This holds the cylinders and bearing of an air-driven table. Heights are from its base, x and y from the table's axis.

1. Two pistons for 21 mm bores run along x at y ±18.8, height 14.7, at up to 7 bar.
2. A 23.2 mm pinion turns between them, from height 9.5 up. The table's 30 mm hub ends at 30.7.
3. A bearing of 50.8 bore sits with its lower face at 31.8, clamped by six M3 screws on a 44 circle; 17 N m tilts it.
4. Six M3 screws, heads 5.7 wide, go up into the table on a 73.6 circle. They hold the outer ring, 60.5 in bore, which clamps the bearing's outer race. Until then it lies loose on this part, and its 3 mm dowel, on the same circle at 147 degrees from +x, stands 0.65 out below it.
5. Covers at x ±51, 76.2 x 29.4, take M4 screws at y ±33 (heights 5.2, 24.2) and y 0 (14.7), and 3 mm dowels at y ±34 (height 14.7, but 12.2 at x 51, y 34 and 17.2 at x -51, y -34). They can carry air across.
6. Air at one bore's +x end must reach the other's -x end.
7. Base: 1/4-20 threads at x ±28.5 and 1/4 in dowels at x 0, all at y ±33.
8. 1,200 a year.

The body joins bores, passages and a bearing seat that must stay true to each other, so it is one block of 6061-T6, milled and hard anodised, with the spigot turned. Nearly every face needs machining anyway, so 1,200 a year does not call for a die.

A height of 29.4 leaves 4.2 mm above and below the bores. They are reamed before the 24.2 mm pinion pocket opens into them. The spigot is 50.77 mm, so the race slides on by hand.

Air crosses by two 5.6 mm galleries under the pinion and two 3.3 mm holes from the other end. One of these lies high and is reached by a riser with a pressed ball on top, so the lines stay apart.

The 6 mm access holes pass the 5.7 mm heads. Four stand 66.5 degrees from the x axis; at an even 60 they would cut 0.4 mm into the bores.

The model, in build123d:

```python
"""Body."""

import math
from build123d import *

M3 = (3, 0.5, 2.5)
M4 = (4, 0.7, 3.3)
UNC_1_4 = (6.35, 25.4 / 20, 5.1)  # 1/4-20 UNC
DRILL_POINT = 118
EDGE = 0.4  # broken edges and lead-ins
MOUTH = 0.3  # chamfer at the mouth of a hole
BODY_L, BODY_W, BODY_H = 102, 76.2, 29.4
BORE_D, BORE_Y, BORE_Z = 21, 18.8, BODY_H / 2  # two cylinders
BORE_LEAD = 0.5
POCKET_D, POCKET_Z = 24.2, 9.1  # room for the pinion
MOUNT_X, MOUNT_Y, MOUNT_THREAD, MOUNT_DRILL = 28.5, 33, 9.5, 11.5  # base: four 1/4-20 threads
DOWEL_D, DOWEL_DEPTH = 6.37, 7.5  # slip-fit holes for 1/4 in dowels, in the base
DOWEL_DRILL = (6.1, 8.2)  # their drill and its depth
ACCESS_D = 6  # the outer ring's screws go in through the body
GALLERY_D, GALLERY_Y, GALLERY_Z, GALLERY_END = 5.6, 7, 4.9, -14.4
LINK_D, LINK_Y, LINK_Z = M4[2], 5.9, 4.3
RISER_AT, RISER_NOTCH_D = (-15.2, -4.8), 5  # it is drilled from a notch in the hub's room
PLUG_PRESS_D = 3.93
PLUG_DEPTH = 3
PLUG_DRILL = (3.7, 3.6)
RING_SEAT, SEAT_GROOVE = 0.75, 1.5
SEAT_BORE_R, SEAT_GALLERY_R, SEAT_LINK_R, SEAT_SCREW_R = 12, 4, 3.1, 6  # round the bore and the mouths, and clear of the middle screw
PLATE_SCREWS = [(-33, 5.2), (33, 5.2), (-33, 24.2), (0, BORE_Z), (33, 24.2)]  # across, up
PLATE_THREAD, PLATE_DRILL = 9.5, 11.5  # the middle screw's drill runs out into an access hole
PIN_Y = 34
PIN_IN = 5
PIN_KEY = 2.5  # one of the two stands off mid-height, so that a plate can be screwed on only at its own end, and one way up
PIN_PRESS_D = 2.98
PIN_DEPTH, PIN_DRILL_D, PIN_DRILL_PAST = PIN_IN + 0.2, 2.8, 0.8
TEETH = 20
MODULE = 1
PITCH_R = MODULE * TEETH / 2
MM_PER_DEGREE = math.radians(PITCH_R)
RACK_L = 84
TIMING_D = 3.1  # for a 3 mm setting pin through the base and the middle of each rack; the holes in the base then vent the gear room
TABLE_T = 12.7
TABLE_TOP = 43.4
TABLE_Z = TABLE_TOP - TABLE_T
HUB_D = 30
BEARING_ID = 50.8
BEARING_OD = 63.5
BEARING_Z = 31.8
SPIGOT_D = BEARING_ID - 0.03
INNER_SHOULDER_D, OUTER_SHOULDER_D = BEARING_ID + 3, BEARING_OD - 3
GUARD_D, GUARD_Z = OUTER_SHOULDER_D - 0.5, BEARING_Z - 0.5  # a collar on the deck centres the loose outer ring, and then forms a labyrinth with it
SPIGOT_TOP = BEARING_Z + 3.8
HUB_ROOM_D, HUB_ROOM_Z = HUB_D + 1.5, TABLE_Z - 0.5
RING_SCREWS = 6  # to each ring, tightened crosswise to 1 N m
INNER_PCD = 44
INNER_THREAD = 7.5
INNER_DRILL = 8.5
OUTER_PCD = 73.6
OUTER_SPREAD = 66.5  # four of its screws stand this far round from the body's length, so that their access holes clear the bores
RING_PIN_ANGLE = 147
DIMPLE_D, DIMPLE_DEPTH = 3.2, 1
MARK_D = 2
MARK_X = -8
BODY_MARK_Y = 36
TABLE_ANGLE = -12.5  # also the angle at which the unit is put together
RACKS_LEVEL = -360 / TEETH  # the table's angle at which the racks lie side by side
SIDES = (-1, 1)
UP = (Align.CENTER, Align.CENTER, Align.MIN)
DOWN = (Align.CENTER, Align.CENTER, Align.MAX)
FLIP = Rot(180, 0, 0)


def polar(r, degrees):
    return r * math.cos(math.radians(degrees)), r * math.sin(math.radians(degrees))


def circle_of(pcd, count, start=0):
    return [polar(pcd / 2, start + 360 * k / count) for k in range(count)]


def point_of(d):
    """Length of a drill's point."""
    return d / 2 / math.tan(math.radians(DRILL_POINT / 2))


def turned(points):
    """A solid of revolution about Z from (radius, z) corners."""
    with BuildPart(mode=Mode.PRIVATE) as solid:
        with BuildSketch(Plane.XZ) as half:
            Polygon(*points, align=None)
        revolve(half.sketch, Axis.Z)
    return solid.part


def blind_hole(d, depth, drill, drill_depth, mouth=MOUTH):
    """The room of a tapped or reamed hole below z = 0: chamfered mouth, full size to depth, then the drill and its point."""
    rim = [(d / 2 + mouth, 0), (d / 2, -mouth)] if mouth else [(d / 2, 0)]
    step = [(d / 2, -depth), (drill / 2, -depth)] if drill < d else []
    return turned([(0, 0), *rim, *step, (drill / 2, -drill_depth), (0, -drill_depth - point_of(drill))])


def through_hole(d, depth, top=MOUTH, bottom=MOUTH):
    """The room of a hole from z = 0 down through depth, chamfered at both mouths."""
    return turned([(0, 0), (d / 2 + top, 0), (d / 2, -top), (d / 2, bottom - depth), (d / 2 + bottom, -depth), (0, -depth)])


def loop_round(circles, inset=0):
    """A closed line, anticlockwise round circles (x, y, r) and hollow at those of negative r: start, middle, end and radius of each arc. Tangents join the arcs."""
    circles = [(x, y, r - inset) for x, y, r in circles]
    headings = [math.degrees(math.atan2(b[1] - a[1], b[0] - a[0]) - math.asin((b[2] - a[2]) / math.dist(a[:2], b[:2]))) for a, b in zip(circles, circles[1:] + circles[:1])]
    arcs = []
    for (x, y, r), comes, goes in zip(circles, headings[-1:] + headings, headings):
        turn = (goes - comes) % math.copysign(360, r)
        arcs.append((*[(x + dx, y + dy) for dx, dy in (polar(r, comes + share * turn - 90) for share in (0, 0.5, 1))], r))
    return arcs


def loop_face(circles, inset=0):
    arcs = loop_round(circles, inset)
    with BuildSketch(mode=Mode.PRIVATE) as loop:
        with BuildLine():
            for arc, following in zip(arcs, arcs[1:] + arcs[:1]):
                ThreePointArc(*arc[:3])
                Line(arc[2], following[0])
        make_face()
    return loop.sketch


def opposite(x, y, *rest):
    """A place on an end face, turned half round about the face's middle."""
    return -x, BODY_H - y, *rest


def rack_face(side, angle):
    """x of the stop face of the front (-1) or rear (1) rack at a table angle."""
    return -RACK_L / 2 - side * (angle - RACKS_LEVEL) * MM_PER_DEGREE


def end_face(side):
    """The body's stop end (-1) or port end (1): x across, y up from the base, z outward."""
    return Plane((side * BODY_L / 2, 0, 0), x_dir=(0, side, 0), z_dir=(side, 0, 0))


BORES = [(s * BORE_Y, BORE_Z) for s in SIDES]
GALLERIES = [(s * GALLERY_Y, GALLERY_Z) for s in SIDES]
LINKS = [(-LINK_Y, LINK_Z), opposite(-LINK_Y, LINK_Z)]
PORT_SEATS = [[(s * BORE_Y, BORE_Z, SEAT_BORE_R), (s * GALLERY_Y, GALLERY_Z, SEAT_GALLERY_R)] for s in SIDES]
STOP_SEAT = [(BORE_Y, BORE_Z, SEAT_BORE_R), (0, BORE_Z, -SEAT_SCREW_R), (*LINKS[0], SEAT_LINK_R)]
STOP_SEATS = [STOP_SEAT, [opposite(*circle) for circle in STOP_SEAT]]
PINS = {end: [(-PIN_Y, BORE_Z), (PIN_Y, BORE_Z - end * PIN_KEY)] for end in SIDES}
MOUNTS = [(sx * MOUNT_X, sy * MOUNT_Y) for sx in SIDES for sy in SIDES]
BASE_DOWELS = [(0, s * MOUNT_Y) for s in SIDES]
INNER_HOLES = circle_of(INNER_PCD, RING_SCREWS)
OUTER_HOLES = [polar(OUTER_PCD / 2, half + a) for half in (0, 180) for a in (-OUTER_SPREAD, 0, OUTER_SPREAD)]
RING_PIN = polar(OUTER_PCD / 2, RING_PIN_ANGLE)
BODY_MARK = (MARK_X, BODY_MARK_Y)
TIMING_HOLES = [(rack_face(s, TABLE_ANGLE) + RACK_L / 2, s * BORE_Y) for s in SIDES]

with BuildPart() as body:
    with BuildSketch(Plane.YZ) as section:
        Rectangle(BODY_W, BODY_H, align=(Align.CENTER, Align.MIN))
        chamfer(section.vertices(), EDGE)
    extrude(amount=BODY_L / 2, both=True)
    # Collar, shoulder and spigot for the bearing's inner race
    add(turned([(0, BODY_H), (GUARD_D / 2, BODY_H), (GUARD_D / 2, GUARD_Z - MOUTH), (GUARD_D / 2 - MOUTH, GUARD_Z), (INNER_SHOULDER_D / 2, GUARD_Z),
                (INNER_SHOULDER_D / 2, BEARING_Z), (SPIGOT_D / 2, BEARING_Z), (SPIGOT_D / 2, SPIGOT_TOP - EDGE), (SPIGOT_D / 2 - EDGE, SPIGOT_TOP), (0, SPIGOT_TOP)]))
    # Room for the table's hub and for the pinion, which opens into both bores
    add(turned([(0, SPIGOT_TOP), (HUB_ROOM_D / 2 + EDGE, SPIGOT_TOP), (HUB_ROOM_D / 2, SPIGOT_TOP - EDGE), (HUB_ROOM_D / 2, HUB_ROOM_Z),
                (POCKET_D / 2 + EDGE, HUB_ROOM_Z), (POCKET_D / 2, HUB_ROOM_Z - EDGE), (POCKET_D / 2, POCKET_Z), (0, POCKET_Z)]), mode=Mode.SUBTRACT)
    with Locations(Plane.XY.offset(SPIGOT_TOP)), Locations(*INNER_HOLES):
        add(blind_hole(M3[0], INNER_THREAD, M3[2], INNER_DRILL), mode=Mode.SUBTRACT)
    with Locations(Plane.XY.offset(BODY_H)):
        with Locations(*OUTER_HOLES):
            add(through_hole(ACCESS_D, BODY_H), mode=Mode.SUBTRACT)
        with Locations(RING_PIN):
            Cylinder(DIMPLE_D / 2, DIMPLE_DEPTH, align=DOWN, mode=Mode.SUBTRACT)
    # Base
    with Locations(*[Pos(x, y) * FLIP for x, y in MOUNTS]):
        add(blind_hole(UNC_1_4[0], MOUNT_THREAD, UNC_1_4[2], MOUNT_DRILL), mode=Mode.SUBTRACT)
    with Locations(*[Pos(x, y) * FLIP for x, y in BASE_DOWELS]):
        add(blind_hole(DOWEL_D, DOWEL_DEPTH, *DOWEL_DRILL), mode=Mode.SUBTRACT)
    with Locations(*TIMING_HOLES):
        Cylinder(TIMING_D / 2, BORE_Z, align=UP, mode=Mode.SUBTRACT)
    with Locations(BODY_MARK):
        Cone(MARK_D / 2, 0, MARK_D / 2, align=UP, mode=Mode.SUBTRACT)
    # O-ring seats: open pockets at the port end, grooves round an island at the stop end
    with BuildSketch(end_face(1)):
        for seat in PORT_SEATS:
            add(loop_face(seat))
    extrude(amount=-RING_SEAT, mode=Mode.SUBTRACT)
    with BuildSketch(end_face(-1)):
        for seat in STOP_SEATS:
            add(loop_face(seat))
            add(loop_face(seat, SEAT_GROOVE), mode=Mode.SUBTRACT)
        with Locations(*BORES):
            Circle(SEAT_BORE_R)
        with Locations(*LINKS):
            Circle(SEAT_LINK_R)
    extrude(amount=-RING_SEAT, mode=Mode.SUBTRACT)
    # Bores, screws and dowels of both ends
    for side in SIDES:
        with Locations(end_face(side)):
            with Locations(*BORES):
                add(turned([(0, 0), (BORE_D / 2 + BORE_LEAD, 0), (BORE_D / 2 + BORE_LEAD, -RING_SEAT), (BORE_D / 2, -RING_SEAT - BORE_LEAD * math.sqrt(3)),
                            (BORE_D / 2, -BODY_L / 2), (0, -BODY_L / 2)]), mode=Mode.SUBTRACT)
            with Locations(*PLATE_SCREWS):
                add(blind_hole(M4[0], PLATE_THREAD, M4[2], PLATE_DRILL), mode=Mode.SUBTRACT)
            with Locations(*PINS[side]):
                add(blind_hole(PIN_PRESS_D, PIN_DEPTH, PIN_DRILL_D, PIN_DEPTH + PIN_DRILL_PAST), mode=Mode.SUBTRACT)
    # Galleries, their links to the stop end, and the riser with the seat of its ball
    with Locations(end_face(1)), Locations(*GALLERIES):
        add(blind_hole(GALLERY_D, 0, GALLERY_D, BODY_L / 2 - GALLERY_END, 0), mode=Mode.SUBTRACT)
    with Locations(end_face(-1)), Locations(*LINKS):
        add(blind_hole(LINK_D, 0, LINK_D, BODY_L / 2 + GALLERY_END, 0), mode=Mode.SUBTRACT)
    with Locations((*RISER_AT, HUB_ROOM_Z)):
        Cylinder(RISER_NOTCH_D / 2, SPIGOT_TOP - HUB_ROOM_Z, align=UP, mode=Mode.SUBTRACT)
        add(blind_hole(PLUG_PRESS_D, PLUG_DEPTH, *PLUG_DRILL, 0), mode=Mode.SUBTRACT)
        add(blind_hole(LINK_D, 0, LINK_D, HUB_ROOM_Z - LINK_Z, 0), mode=Mode.SUBTRACT)

result = body.part
```
